This layer of a sealed keypad lies between a flat key circuit and a thin film that holds the snap domes. Datum in mm: x from the centre line, y up the face.
- Recess outline: corners (±97.5, −5.5, R7) and (±87, −76.5, R16), front edge bowed to y = −88.
- Seven domes, 10 in diameter and 0.5 high, at (−33, −47), (−15, −39.75), (−15, −54.25), (35.5, −47), (53.5, −39.75), (53.5, −54.25) and (74.5, −47). The last is the larger standby key, 15 square; the others are 12.5 square.
- Each dome moves 0.4 and must not work against trapped air. The keypad has no opening to the outside.
- Red displays and red or green lamps behind this layer must show through it, with unlit digits hidden.
- Both faces are bonded.
- Needed: 1,500 a year.

The domes set the thickness: 0.5 mm of film puts its top level with theirs. Neutral smoked polyester passes red and green alike and darkens unlit digits, so the film stays whole over displays and lamps and needs no separate window.

Each dome has a square pocket, 11.5 mm across, or 14 mm at the standby key. That leaves at least 0.75 mm round a 10 mm dome.

Channels 3 mm wide run from the pockets to a common channel at y = −66. A pressed dome pushes its air into the other pockets, and the keypad stays closed to the outside.

The outline is 0.3 mm inside the recess all round. The film is cut on a steel-rule die, which wants openings and webs of about 3 mm. The narrowest web, between an upper and a lower pocket, is 14.5 − 11.5 = 3 mm.

The model, in FreeCAD:

```python
"""Keypad spacer. Neutral smoked film, which passes red and green alike: it makes the domes' pockets and backs the windows."""

import math

import FreeCAD as App
import Part
from FreeCAD import Vector

KEYPAD_PLAN = ([(97.5, -5.5, 7), (87, -76.5, 16)], -88)
SPACER_T = 0.5
KEYPAD_GAP = 0.3
CHANNELS, KEY_ROW, ARROW_STEP = (-56, 12.5), -47, 7.25  # temperature and time
KEYS = {f"{channel} {key}": (x + dx, KEY_ROW + dy, 12.5) for channel, x in zip(("temperature", "time"), CHANNELS)
        for key, dx, dy in (("on", 23, 0), ("up", 41, ARROW_STEP), ("down", 41, -ARROW_STEP))} | {"standby": (74.5, KEY_ROW, 15)}
POCKET_EDGE = 0.5
VENT_Y, VENT_W = -66, 3  # the pockets share their air


def outline(plan, inset=0):
    """A symmetric outline with tapering sides, a bowed front and round corners."""
    ((x1, y1, r1), (x2, y2, r2)), front = plan
    side = Vector(x2 - x1, y2 - y1, 0).normalize()
    out = Vector(-side.y, side.x, 0)
    back = Vector(0, 1, 0)

    # the bow's circle
    rise = y2 - front
    bow_r = (x2**2 + rise**2) / (2 * rise)
    bow = Vector(0, front + bow_r, 0)

    # centres of the round corners
    c1 = Vector(x1 - r1 * (1 - out.y) / out.x, y1 - r1, 0)
    start = Vector(x2, y2, 0) - out * r2 - bow
    along = start.dot(side)
    t = -along + math.sqrt(along**2 - start.dot(start) + (bow_r - r2)**2)
    c2 = bow + start + side * t
    down = (c2 - bow).normalize()

    # the inset keeps the centres and shrinks the radii
    r1, r2 = r1 - inset, r2 - inset
    a, b = c1 + back * r1, c1 + out * r1
    c, d = c2 + out * r2, c2 + down * r2
    right = [
        Part.Arc(a, c1 + (back + out).normalize() * r1, b).toShape(),
        Part.LineSegment(b, c).toShape(),
        Part.Arc(c, c2 + (out + down).normalize() * r2, d).toShape(),
    ]
    left = [edge.mirror(Vector(0, 0, 0), Vector(1, 0, 0)) for edge in right]
    middle = [
        Part.LineSegment(Vector(-a.x, a.y, 0), a).toShape(),
        Part.Arc(d, Vector(0, front + inset, 0), Vector(-d.x, d.y, 0)).toShape(),
    ]
    return Part.Face(Part.Wire(Part.sortEdges(right + left + middle)[0]))


def block(x, y, width, depth):
    """A box through the film, centred on x and y."""
    return Part.makeBox(width, depth, SPACER_T, Vector(x - width / 2, y - depth / 2, 0))


spacer = outline(KEYPAD_PLAN, KEYPAD_GAP).extrude(Vector(0, 0, SPACER_T))

cuts = []
for x, y, size in KEYS.values():
    pocket = block(x, y, size - 2 * POCKET_EDGE, size - 2 * POCKET_EDGE)
    cuts.append(pocket.makeFillet(0.5, [e for e in pocket.Edges if e.BoundBox.ZLength > SPACER_T / 2]))
    cuts.append(block(x, (y + VENT_Y) / 2, VENT_W, y - VENT_Y))
left, right = KEYS["temperature on"][0], KEYS["standby"][0]
cuts.append(block((left + right) / 2, VENT_Y, right - left + VENT_W, VENT_W))

result = spacer.cut(cuts[0].multiFuse(cuts[1:])).removeSplitter()
Part.show(result)
```
